A hand-turned steel screw, M10 x 1.5 left hand, drives a tailstock's quill through this nut. The nut is fixed inside the quill's tail.

Take the nut's seat in the quill as datum. In front of it the quill has an M16 x 1 left-hand thread, 17 mm deep, then a 15 mm bore. Behind it is a recess 19.5 mm across and 6 mm deep. With the quill retracted, the screw's collar, 17 mm across, must meet the nut 3 mm behind the seat, as the rear stop. With the quill fully out, the screw's tip reaches only 8.5 mm in front of the seat, and at least 10 mm of thread must still be engaged.

Working thrust is 1,000 N, pushing the nut on to its seat; a strong hand makes 3,200 N. Retraction pulls the other way to free a stuck taper. The screw is greased at assembly. A worn nut must be replaceable. Quantity: 3,000 yearly.

Brass C360 runs well on a greased steel screw and wears before it does, which suits a replaceable nut. It is turned from bar, with both threads cut in one chucking so that they share an axis.

A 19 mm flange, 3 mm thick, takes the thrust on the quill's seat and puts the stop face where the collar needs it. The feed thread runs through flange and body, 18 mm in all. At full travel 8.5 + 3 = 11.5 mm is engaged, or 10.5 mm after the screw's 1 mm chamfer.

Retraction pulls the nut off its seat, so it is screwed in with thread lock, not pressed. Its outside thread is left hand too: when the collar meets the nut at the rear stop, the screw turns it tighter. A 2 mm relief under the flange lets it seat fully. Two notches 3.5 mm wide take a peg spanner, since the recess leaves no room for a hexagon.

The model, in build123d:

```python
"""Feed nut."""

from build123d import *

EDGE = 0.5  # broken edges
FEED_D = 10
NUT_D = 16
NUT_L = 15
NUT_CHAMFER, NUT_RELIEF_D, NUT_RELIEF_L = 0.8, 14.4, 2
NUT_FLANGE_D, NUT_FLANGE_T, PEG_W, PEG_CIRCLE = 19, 3, 3.5, 18  # two notches for a peg spanner
UP = (Align.CENTER, Align.CENTER, Align.MIN)
DOWN = (Align.CENTER, Align.CENTER, Align.MAX)


def rim(part, d, z):
    """The round edge of that diameter at that height."""
    return [e for e in part.edges().filter_by(GeomType.CIRCLE) if abs(2 * e.radius - d) < 0.001 and abs(e.arc_center.Z - z) < 0.001]


with BuildPart() as nut:
    Cylinder(NUT_FLANGE_D / 2, NUT_FLANGE_T, align=UP)
    chamfer(rim(nut, NUT_FLANGE_D, NUT_FLANGE_T), EDGE)
    with BuildSketch(), PolarLocations(NUT_FLANGE_D / 2, 2):
        SlotCenterToCenter(NUT_FLANGE_D - PEG_CIRCLE, PEG_W)
    extrude(amount=NUT_FLANGE_T, mode=Mode.SUBTRACT)
    Cylinder(NUT_RELIEF_D / 2, NUT_RELIEF_L, align=DOWN)
    with Locations((0, 0, -NUT_L)):
        Cylinder(NUT_D / 2, NUT_L - NUT_RELIEF_L, align=UP)
    chamfer(rim(nut, NUT_D, -NUT_L), NUT_CHAMFER)
    Hole(FEED_D / 2)

result = nut.part
```
